Hold a laser sensor, an M8 × 1 barrel 45 mm long, level and 209.5 mm above a machine's top plate, so that its 0.3 mm beam passes 0.5 mm over a part and finds any that is badly laid. The height is set on a sample part, by up to 2 mm either way, and must then stay put. A chip pan 72 mm wide is lifted over a pedestal's sole and drawn out between this support and the pedestal, whose face is 87 mm from the sensor support's middle plane, square to the beam; the sensor's lead, 3 mm thick, is tied up the support's face on that side and reaches 3.5 mm out from it; oil and chips fall here, and two are needed a year.

The beam's height matters to tenths of a millimetre, so the sensor gets a fine setting and a firm clamp. An upright slot, 12.4 × 8.4, lets the barrel move 2 mm up or down, and a nut on each side locks it. The stem is 26 wide, which gives the 13 mm nuts metal on both sides of the slot.

The pan leaves 15 mm beside the middle plane. A plate 15 thick takes up 7.5 of them and the lead on its face 3.5, which leaves 4 to spare.

Foot and stem are one profile, laser-cut from aluminium 6061-T6, so no joint can shift. The foot is 50 long and 14 high, with two M5 screws 38 apart; their heads clear the stem by 1.7 mm. The slot is milled. The top corners are cut off by 4 mm, and the aluminium stays bare.

CAD program (build123d, mm):

```python
"""Seat switch stand."""

import math
from build123d import *

UP = (0, 0, 1)
RIGHT = (1, 0, 0)
BACK = (0, 1, 0)
HANG = (Align.CENTER, Align.CENTER, Align.MAX)
CUT = Mode.SUBTRACT
BOTH = (-1, 1)
PITCH = {3: 0.5, 4: 0.7, 5: 0.8, 6: 1, 8: 1.25, 10: 1.5, 12: 1.75}  # ISO metric coarse
CLEAR = {3: 3.4, 4: 4.5, 5: 5.5, 6: 6.6, 8: 9, 10: 11}  # ISO 273 medium
TOP = 620
DIAL_Y = -170
DIAL_Z = 805
HOME_ANGLE = 240
FIXTURE_T = 10
PART_T = 4
PART_HUB = 10
PART_TOP = DIAL_Z + FIXTURE_T + PART_T + PART_HUB
CAM_CENTRES = 60
CAM_Z = 680
FLAG_X = -98
FLAG_R = 30
STAND_FOOT, STAND_FOOT_H, STAND_W, STAND_T, STAND_HOLES, STAND_CROWN = 50, 14, 26, 15, 38, 13
HOME_EYE, PART_EYE, HOME_STAND_R, PART_STAND_R, PART_ANGLE = 780, 818, 222, 226, 313
SEAT_EYE, SEAT_STAND, SEAT_SLOT = PART_TOP + 0.5, (-146, -335), (12.4, 8.4)  # a beam of 0.3 over the part at the loading station, set on a sample


def facing(way, *points, along=None):
    """Places at the points, with z along way; y is upright on a wall."""
    across = along or (RIGHT if abs(way[2]) > 0.99 else Vector(UP).cross(Vector(way)))
    return [Plane(point, x_dir=across, z_dir=way).location for point in points]


def polar(radius, angle):
    return radius * math.cos(math.radians(angle)), radius * math.sin(math.radians(angle))


def raised(places, by):
    return [place * Pos(0, 0, by) for place in places]


def disc(diameter, z0, z1, mode=Mode.ADD):
    with Locations((0, 0, (z0 + z1) / 2)):
        Cylinder(diameter / 2, abs(z1 - z0), mode=mode)


def drilled(diameter, depth, places, blind=False):
    with Locations(*places):
        disc(diameter, -depth, 0, CUT)
        if blind:
            with Locations((0, 0, -depth)):
                Cone(0, diameter / 2, diameter / 2 * math.tan(math.radians(20)), align=HANG, mode=CUT)


def cleared(size, depth, places):
    drilled(CLEAR[size], depth, places)


def tapped(size, depth, places):
    """A blind thread, with its tap drill two pitches deeper."""
    drilled(size, depth, places)
    drilled(round(size - PITCH[size] + 0.01, 1), depth + 2 * PITCH[size], places, blind=True)


DIAL_AXIS = Pos(0, DIAL_Y, 0)
SENSOR_STANDS = {  # its foot, with the switch looking along -y, and the height of the switch
    "Dwell switch stand": (Pos(FLAG_X, DIAL_Y - CAM_CENTRES + FLAG_R + 20, TOP), CAM_Z),
    "Home switch stand": (DIAL_AXIS * Rot(0, 0, HOME_ANGLE - 90) * Pos(0, HOME_STAND_R, TOP), HOME_EYE),
    "Part switch stand": (DIAL_AXIS * Pos(*polar(PART_STAND_R, PART_ANGLE), TOP) * Rot(0, 0, 180), PART_EYE),
    "Seat switch stand": (Pos(*SEAT_STAND, TOP) * Rot(0, 0, 90), SEAT_EYE),
}
STAND_SCREWS = facing(UP, *[(a * STAND_HOLES / 2, 0, 0) for a in BOTH])
name = "Seat switch stand"

eye = SENSOR_STANDS[name][1] - TOP
with BuildPart() as stand:
    with BuildSketch(Plane.XZ) as shape:
        Rectangle(STAND_FOOT, STAND_FOOT_H, align=(Align.CENTER, Align.MIN))
        Rectangle(STAND_W, eye + STAND_CROWN, align=(Align.CENTER, Align.MIN))
        chamfer(shape.vertices().group_by(Axis.Y)[-1], 4)
    extrude(amount=STAND_T / 2, both=True)
    cleared(5, STAND_FOOT_H, raised(STAND_SCREWS, STAND_FOOT_H))
    if name == "Seat switch stand":  # two nuts clamp the sensor at its height
        with BuildSketch(Plane.XZ), Locations((0, eye)):
            SlotOverall(*SEAT_SLOT, rotation=90)
        extrude(amount=STAND_T, both=True, mode=CUT)
    else:
        drilled(8, STAND_T, facing(BACK, (0, STAND_T / 2, eye)))  # M8 x 1
    if name == "Part switch stand":  # carries the nest's nozzle
        tapped(5, 5.5, facing(UP, (0, 0, eye + STAND_CROWN)))

result = stand.part
```
